Background: a three-phase linear motor needs an iron core to lead magnet flux through three coils and carry the thrust to a mounting bar.

Datum: centre of the middle tooth's tip; y along the travel, z up.

- Poles pass below at 15 mm pitch. The three coils sit at 20 mm pitch, on sleeves with an 8.4 mm square bore that slide on from below.
- The coils and their insulation end at z = 17; iron may begin there.
- The steel bar's underside is at z = 21.5. It is 7 mm wide and 4 mm high, or 6.5 mm at its threaded pads, one over each tooth, and can share the flux.
- The bar has dovetail slots across it at y = ±10: 2 mm deep, 13 mm wide at the root, 60 degree flanks. Allow a 0.05 mm glue line.
- Each tooth gathers 0.073 mWb, alternating at up to 100 Hz.
- Loads: 90 N down, 25 N along y.
- Potted in resin; 4,000 a year.

Alternating flux calls for thin sheets. Sixteen stamped sheets of 0.5 mm electrical steel, interlocked in the die, make an 8 mm stack. All share one outline, so nothing is machined afterwards.

The teeth are 8 mm wide and straight, which leaves 0.2 mm of glue room all round in the sleeves and lets finished coils slide on. Their flux density is 0.073 mWb / 64 mm² = 1.1 T.

The yoke fills the 4.5 mm between coils and bar and ends flush with the outer teeth, 48 mm long. Alone it would run at 0.073 / 36 = 2.0 T. With the bar's 28 mm² beside it, this falls to 1.1 T at low speed. At 100 Hz, eddy currents keep the flux to the outer millimetre or so of the solid bar. The dovetails, being thin sheets too, then help: along their necks they deepen the yoke to 6.45 mm, which holds it to about 0.073 / 51.6 = 1.4 T even without the bar. Only the 0.7 mm between each neck and the next tooth comes near saturation.

Two dovetails stand on its back, 0.05 mm smaller than their slots. The 7 mm wide bar keys the fourteen inner sheets; the interlock holds the outermost one on each side. Each dovetail takes 45 N of pull through a neck of 10.6 × 7 mm, about 0.6 MPa.

The part in FreeCAD (millimetres):

```python
"""Core."""

from math import radians, tan

import FreeCAD as App
import Part
from FreeCAD import Vector

POLE_PITCH = 15
BODY_H = 28
TOOTH_PITCH = POLE_PITCH * 4 / 3  # three teeth span four poles; a thread stands over each tooth
STACK, TOOTH_W, TOOTH_H = 8, 8, 17  # sixteen interlocked sheets
BAR_H = 6.5
BAR_Z = BODY_H - BAR_H
YOKE_L = 2 * TOOTH_PITCH + TOOTH_W
TAIL_W, TAIL_H, TAIL_ANGLE = 13, 2, 60
TAIL_PLAY = 0.05  # their glue line


def dovetail(play=0):
    """Corners of a dovetail that stands on its neck, smaller than its slot by play."""
    height, slope = TAIL_H - play, tan(radians(TAIL_ANGLE))
    neck = TAIL_W / 2 - TAIL_H / slope - play
    head = neck + height / slope
    return [(-neck, 0), (neck, 0), (head, height), (-head, height)]


yoke = Part.makeBox(STACK, YOKE_L, BAR_Z - TOOTH_H, Vector(-STACK / 2, -YOKE_L / 2, TOOTH_H))

parts = []
for y in (-TOOTH_PITCH, 0, TOOTH_PITCH):
    parts.append(Part.makeBox(STACK, TOOTH_W, TOOTH_H, Vector(-STACK / 2, y - TOOTH_W / 2, 0)))
for y in (-TOOTH_PITCH / 2, TOOTH_PITCH / 2):
    points = [Vector(-STACK / 2, y + u, BAR_Z + v) for u, v in dovetail(TAIL_PLAY)]
    profile = Part.Face(Part.makePolygon(points + points[:1]))
    parts.append(profile.extrude(Vector(STACK, 0, 0)))

result = yoke.multiFuse(parts).removeSplitter()
Part.show(result)
```
